A processor gives off 6 W in a sealed tube with no fan. Lead that heat to two aluminium frames, with at most 20 K between processor and frames.

Datum: the centre of the processor block's top face; x runs along the tube.

- Block: 36 x 36 mm. A soft thermal pad on it is 0.7 mm thick when squeezed and conducts 3 W/m K.
- Frames: flat faces at x = ±54.5 mm. Where the heat can reach them, each is a ring that starts 52.5 mm from the tube's axis. An M3 screw comes 8 mm through each, 45.5 mm toward the front and 0.7 mm up.
- The next board's underside is 7.2 mm up. Both boards end 37.1 mm toward the front.
- A connector in front of the block stands 1 mm lower than the block's top.
- The tube's bore is 129 mm; its axis lies 8 mm behind the datum and 17.1 mm below.
- Five a year.

The heat must go forward between two boards, then sideways to both frames. That makes a T: a plate over the block and a cross bar in front of the boards. It is milled in one piece from 6061, since a joint would add resistance.

The plate is 36 mm wide and 4 mm thick. It lies on the pad, clears the connector by 1.7 mm and leaves 2.5 mm below the next board. Carrying 6 W over 37.5 mm costs 9 K. The bar, outside the boards, can be deeper: 12 x 8 mm. Each half carries 3 W over 36 mm and costs 7 K. With 1 K in the pad and 1 K in the joints to the frames, the total is 18 K.

The bar is 109 mm long, so its ends bear flat on the frames, and each has an M3 thread at mid-depth. The frame's ring backs 56 mm² of each end. Bed the ends in thermal paste: 3 W through 0.05 mm of it, at 3 W/m K, costs 1 K. Dry joints could take the total past 20 K. Fillets of 6.5 mm join plate and bar. The outer top corner stays 3 mm inside the bore.

CAD program (OpenSCAD, mm):

```openscad
// Heat bridge. z = 0 is its flat top, 4.7 mm above the datum; y = 0 is the tube's axis, 8 mm behind the datum, and the front is -y.

$fn = 96;
eps = 0.01;

SIDES = [-1, 1];
PITCH = [[2, 0.4], [2.5, 0.45], [3, 0.5], [4, 0.7], [5, 0.8], [6, 1], [8, 1.25]];
FRAME_X = 58.5;
FRAME_T = 8;
PROCESSOR = [0, -8, 36, 36, 8];
BRIDGE_T = 4;
BRIDGE_BAR = [2 * FRAME_X - FRAME_T, 12, 8];
BRIDGE_Y = -51.5;
BRIDGE_SCREW_Y = -53.5;
BRIDGE_CORNER = 6.5;
BRIDGE_SCREW_REACH = 16 - FRAME_T;

// Thread depth for a screw that goes in by reach, or pilot depth for a thread that does.
function tap_depth(d, reach) = round(10 * (reach + 1.6 * lookup(d, PITCH) + 0.05)) / 10;

// What a drill with a 118 degree point takes out below z = 0; a tapped hole has its thread over the pilot.
module tapped_hole(d, reach) {
    thread = tap_depth(d, reach);
    pilot = tap_depth(d, thread);
    drill = d - lookup(d, PITCH);
    rotate_extrude()
        polygon([
            [0, eps], [d / 2, eps], [d / 2, -thread],
            [drill / 2, -thread], [drill / 2, -pilot],
            [0, -pilot - 0.3 * drill]
        ]);
}

// The plate over the processor, flared into the bar by a fillet on each side.
module plate_outline() {
    x = PROCESSOR[0];
    length = PROCESSOR[2];
    back = PROCESSOR[1] + PROCESSOR[3] / 2;
    flare = length / 2 + BRIDGE_CORNER;
    flare_y = BRIDGE_Y + BRIDGE_BAR[1] / 2 + BRIDGE_CORNER;

    translate([x - length / 2, BRIDGE_Y])
        square([length, back - BRIDGE_Y]);
    difference() {
        translate([x - flare, BRIDGE_Y])
            square([2 * flare, flare_y - BRIDGE_Y]);
        for (side = SIDES)
            translate([x + side * flare, flare_y])
                circle(BRIDGE_CORNER);
    }
}

difference() {
    union() {
        translate([0, 0, -BRIDGE_T])
            linear_extrude(BRIDGE_T)
                plate_outline();
        translate([-BRIDGE_BAR[0] / 2, BRIDGE_Y - BRIDGE_BAR[1] / 2, -BRIDGE_BAR[2]])
            cube(BRIDGE_BAR);
    }
    for (side = SIDES)
        translate([side * BRIDGE_BAR[0] / 2, BRIDGE_SCREW_Y, -BRIDGE_BAR[2] / 2])
            rotate([0, side * 90, 0])
                tapped_hole(3, BRIDGE_SCREW_REACH);
}
```
